The operator reads a generator's controller through a window in a steel canopy door. Rain must not pass between the door sheet and the pane. This part makes that seal.

Datum: centre of the window.
- Opening in the door: 322 x 225 mm, corner radius 15 mm.
- Pane: flat acrylic, 4 mm thick, inside the door, overlapping the opening by 22 mm all round.
- Six studs are welded to the door's inside at x = -150, 0 and 150 mm, y = ±123.5 mm. Each has a flat head, 14 mm across and 1 mm thick, against the sheet.
- A 10 mm washer, 1 mm thick, lies on each head. Nuts draw the pane down on these through a steel frame, 22 mm wide and 1.9 mm thick, so the gap to the door is 2 mm at each stud.
- The acrylic must not be stressed by uneven clamping.
- Sun, rain, -10 to 40 °C outside, warm air inside.
- Quantity: 400 a year.

With the gap held at 2 mm at the studs, the seal has to be soft and thicker than the gap. I choose closed-cell EPDM sponge, 3 mm thick. At the studs it is squeezed by a third, which evens out the painted sheet without loading the acrylic much, and closed cells do not soak up water.

The shape is a one-piece frame, 366 x 269 mm outside and 322 x 225 mm inside, with 15 mm corner radii. A frame made of strips would have four joints that could leak.

The studs stand in the middle of the 22 mm rim. Their holes are 15 mm, so the sponge lies round the 14 mm heads and not on them; otherwise it would lift the pane there. That leaves 3.5 mm of sponge on each side of a hole. This is the narrowest part of the seal, and why the holes are no larger.

The short sides need a stud at the middle too. With the six studs alone they have none between y = -123.5 and 123.5 mm, a span of 247 mm. Soft sponge squeezed by a third pushes back with about 0.03 N/mm², or 0.66 N per mm of the 22 mm rim. One leg of the steel frame and half the pane have a bending stiffness of about 5.6 x 10^6 N mm². Even with its ends held level, such a span would bow by 0.66 x 247^4 / (384 x 5.6 x 10^6) = 1.1 mm, which is more than the whole 1 mm of squeeze. So the pane would settle with less than half the squeeze left at mid-side, and with less still as the studs and the door sheet give, and rain could pass. I therefore ask the door's designer for two more studs, at x = ±172 mm, y = 0, with the same heads, washers and nuts, and the designers of the pane and the steel frame for a 7 mm hole at each. The gasket has a 15 mm hole for each. Half the span bows a sixteenth as much, 0.07 mm.

A steel-rule die cuts outline, opening and holes in one stroke.

CAD program (build123d, mm):

```python
"""Window gasket."""

from build123d import *

CUT = Mode.SUBTRACT
BOTH = (-1, 1)
WINDOW_W = 322
WINDOW_H = 225
WINDOW_R = 15
WINDOW_RIM = 22
GASKET_T = 3
GASKET_HOLE = 15
WINDOW_STUDS = [(x * 150, y * (WINDOW_H + WINDOW_RIM) / 2) for x in (-1, 0, 1) for y in BOTH]
WINDOW_STUDS += [(x * (WINDOW_W + WINDOW_RIM) / 2, 0) for x in BOTH]  # these halve the short sides' span
t = GASKET_T
is_frame = True
hole = GASKET_HOLE

with BuildPart() as part:
    with BuildSketch():
        RectangleRounded(WINDOW_W + 2 * WINDOW_RIM, WINDOW_H + 2 * WINDOW_RIM, WINDOW_R)
        if is_frame:
            RectangleRounded(WINDOW_W, WINDOW_H, WINDOW_R, mode=CUT)
        with Locations(*WINDOW_STUDS):
            Circle(hole / 2, mode=CUT)
    extrude(amount=t)

result = part.part
```
